This part joins a vacuum pump to its motor, round a 250 mm fan on the pump's shaft and the coupling between the two shafts. Air comes from the cylinder's hood and leaves on both sides.

Datum: the shaft axis, 146 mm above ground, and the drive cover's pads. Distances run toward the motor; coordinates are (across, up).

- Drive cover: hub 87.97 mm; six M8 threads on 104 mm, the first at 75°.
- Cylinder hood: ends at −34.
- Fan: 21 to 67.
- Motor flange: face at 132; M8 screws at (−96, 140), (129, 132), (−96, −131.5), (129, −131.5); 6 mm dowels at (−83, 134), (116, −131.5).
- Side hoods: faces at −107 and 140 across; M5 screws at 12 and 96, heights 128 and −128.5.

Motor and inverter weigh 35 kg and hang from this part when the pump is lifted; torque is 27 N m. We can't weld. 3,000 a year.

The part must be stiff, hold the shaft line and be mostly open. Without welding, that means one casting: sand-cast iron with 6 mm walls and draft.

It is a cup, open toward the motor and to both sides. The side openings are over 230 mm high, so the fan's edge can stand 18 mm out at the front. Corner beams join the rim to the end wall and carry the hoods' screws.

The end wall closes the cylinder's hood. From it a well, about 196 mm across and 33 mm deep, reaches in to the drive cover. Its floor is a ring on six 16 mm spokes, each in line with a screw. Air passes between the spokes through about 0.012 m².

An 88 mm bore centres the ring on the cover's hub, and two dowel holes locate the motor flange. Below the fan more than 6 mm stays free. Four 9 mm holes in the end wall clamp the casting on the mill.

CAD program (CadQuery, mm):

```python
"""Fan housing.

X runs across and Y up from the ground, with the shaft axis at (15, 146).
The end wall's outer face lies on Z = 0, the drive cover's pads on Z = -33, and the motor is toward -Z.
"""

from math import cos, radians, sin, tan
import cadquery as cq

DRAFT = 1
TIGHT = 0.015
PITCH = {4: 0.7, 5: 0.8, 6: 1, 8: 1.25, 10: 1.5, 12: 1.75}
AXIS_Y, AXIS_Z = 15, 146
OFFSET_ANGLE = 45  # the drive cover's turn about the shaft; its first screw lies 30 degrees further on
CYL_FROM = -11
DOWEL_D = 6
DOWEL_L = 20
DOWEL_HOLE = DOWEL_D - TIGHT
COVER_HUB_D = 88
COVER_PAD = 22
MOUNT_CIRCLE = 104
SPOT = 1.5
ARCH_R = 690
CROWN = 303
FLOOR = 7
FAN_BOX_Y, FAN_BOX_L, IRON_WALL = (-92, 155), 165, 6
BEAM_W, BEAM_Z = 30, (28, 266)  # the housing's inside
WELL_D, WELL_L, SPIDER_T, SPIDER_D, SPOKE_W = 200, COVER_PAD - CYL_FROM, 8, 126, 16
MOTOR_X = -174
FLANGE_SCREWS = [(-81, 286), (144, 278), (-81, 14.5), (144, 14.5)]  # the motor flange's fixing
FLANGE_DOWELS = [(-68, 280), (131, 14.5)]
SIDE_X = MOTOR_X / 2
SIDE_SCREWS = [(x, z) for x in (-42, 42) for z in (17.5, 274)]


def slope(angle):
    return tan(radians(angle))


def ring_of(d, count, start=0, centre=(0, 0)):
    """Points on a circle."""
    angles = [radians(start + 360 * k / count) for k in range(count)]
    return [(centre[0] + d / 2 * cos(a), centre[1] + d / 2 * sin(a)) for a in angles]


def level(z):
    """The workplane at height z."""
    return cq.Workplane("XY", origin=(0, 0, z))


def drafted(sketch, z0, z1, angle=DRAFT):
    """The sketch at z0, narrowing on its way to z1."""
    return level(z0).placeSketch(sketch).extrude(z1 - z0, taper=angle)


def boss(d, z0, z1, angle=DRAFT):
    """A round boss on the axis, d across at z1, that widens toward its root at z0."""
    h = abs(z1 - z0)
    way = cq.Vector(0, 0, 1 if z1 > z0 else -1)
    return cq.Solid.makeCone(d / 2 + h * slope(angle), d / 2, h, cq.Vector(AXIS_Y, AXIS_Z, z0), way)


def drill(body, start, points, d, depth, way=-1):
    """Holes from the workplane start, against its normal or (way=1) along it."""
    return body.cut(start.pushPoints(points).circle(d / 2).extrude(way * depth))


def tap(body, start, points, m, depth, way=-1):
    """A blind thread, drilled three pitches deeper."""
    body = drill(body, start, points, m, depth, way)
    return drill(body, start, points, tap_drill(m), depth + 3 * PITCH[m], way)


def tap_drill(m):
    return round(m - PITCH[m] + 0.01, 1)


def arched(ys, floor, crown):
    return (
        cq.Sketch()
        .push([(0, crown - ARCH_R)])
        .circle(ARCH_R)
        .reset()
        .push([(sum(ys) / 2, (floor + crown + 1) / 2)])
        .rect(ys[1] - ys[0], crown + 1 - floor, mode="i")
        .reset()
    )


AXIS = [(AXIS_Y, AXIS_Z)]
SPIDER_SCREWS = ring_of(MOUNT_CIRCLE, 6, OFFSET_ANGLE + 30, *AXIS)
CLAMP_HOLES = [(AXIS_Y + y, AXIS_Z + z) for y in (-85, 85) for z in (-95, 95)]  # they hold the casting on the mill
SIDE_HOLES = [(z, SIDE_X + x) for x, z in SIDE_SCREWS]


def fan_room():
    front, back = FAN_BOX_Y
    return (
        arched((front + BEAM_W, back - BEAM_W), FLOOR + IRON_WALL, CROWN - IRON_WALL)
        .push([((front + back) / 2, sum(BEAM_Z) / 2)])
        .rect(back - front + 40, BEAM_Z[1] - BEAM_Z[0])
        .reset()
        .clean()
        .vertices()
        .fillet(4)
        .reset()
    )


def fan_core(rim):
    """The room of the fan, round the well."""
    return (
        drafted(fan_room(), rim, -IRON_WALL)
        .cut(boss(WELL_D + 2 * IRON_WALL - 3, -1, -WELL_L - SPIDER_T - SPOT, 2))
        .faces(">Z")
        .edges()
        .fillet(3)
    )


def fan_housing_casting(stock=2):
    """A cup that is open toward the motor and to both sides, with a well that carries the drive cover."""
    front, back = FAN_BOX_Y
    rim, side = -FAN_BOX_L - stock, stock + 3
    well_floor, spider_end = stock - WELL_L, -WELL_L - SPIDER_T - SPOT
    windows = (
        cq.Sketch()
        .circle(WELL_D / 2 - 6)
        .circle(SPIDER_D / 2, mode="s")
        .rect(WELL_D, SPOKE_W, angle=0, mode="s")
        .rect(WELL_D, SPOKE_W, angle=60, mode="s")
        .rect(WELL_D, SPOKE_W, angle=120, mode="s")
        .vertices()
        .fillet(6)
        .reset()
        .moved(cq.Location(cq.Vector(AXIS_Y, AXIS_Z, 0), cq.Vector(0, 0, 1), OFFSET_ANGLE + 30))
    )
    return (
        drafted(arched((front - side, back + side), FLOOR, CROWN), rim, 0)
        .cut(fan_core(rim))
        .cut(boss(WELL_D - 4, 0, well_floor, 2))
        .edges(cq.selectors.NearestToPointSelector((AXIS_Y, AXIS_Z, well_floor)))
        .fillet(3)
        .cut(boss(COVER_HUB_D - 2 * stock - 1, well_floor, spider_end, 2))
        .cut(drafted(windows, well_floor, spider_end, angle=2))
    )


housing = fan_housing_casting().intersect(
    cq.Workplane("XY", origin=(FAN_BOX_Y[0], 0, -FAN_BOX_L)).box(
        FAN_BOX_Y[1] - FAN_BOX_Y[0], 2 * CROWN, FAN_BOX_L, centered=False
    )
)
housing = drill(housing, level(0), AXIS, SPIDER_D + 4, WELL_L)
housing = drill(housing, level(-WELL_L - SPIDER_T), AXIS, SPIDER_D + 4, SPOT)
housing = drill(housing, level(0), AXIS, COVER_HUB_D, WELL_L + SPIDER_T)
housing = drill(housing, level(0), CLAMP_HOLES, 9, IRON_WALL)
housing = drill(housing, level(-WELL_L), SPIDER_SCREWS, 9, SPIDER_T)
housing = tap(housing, level(-FAN_BOX_L), FLANGE_SCREWS, 8, 14, way=1)
housing = drill(housing, level(-FAN_BOX_L), FLANGE_DOWELS, DOWEL_HOLE, DOWEL_L / 2 + 2, way=1)
for y, way in zip(FAN_BOX_Y, (1, -1)):
    housing = tap(housing, cq.Workplane("YZ", origin=(y, 0, 0)), SIDE_HOLES, 5, 12, way)

result = housing
```
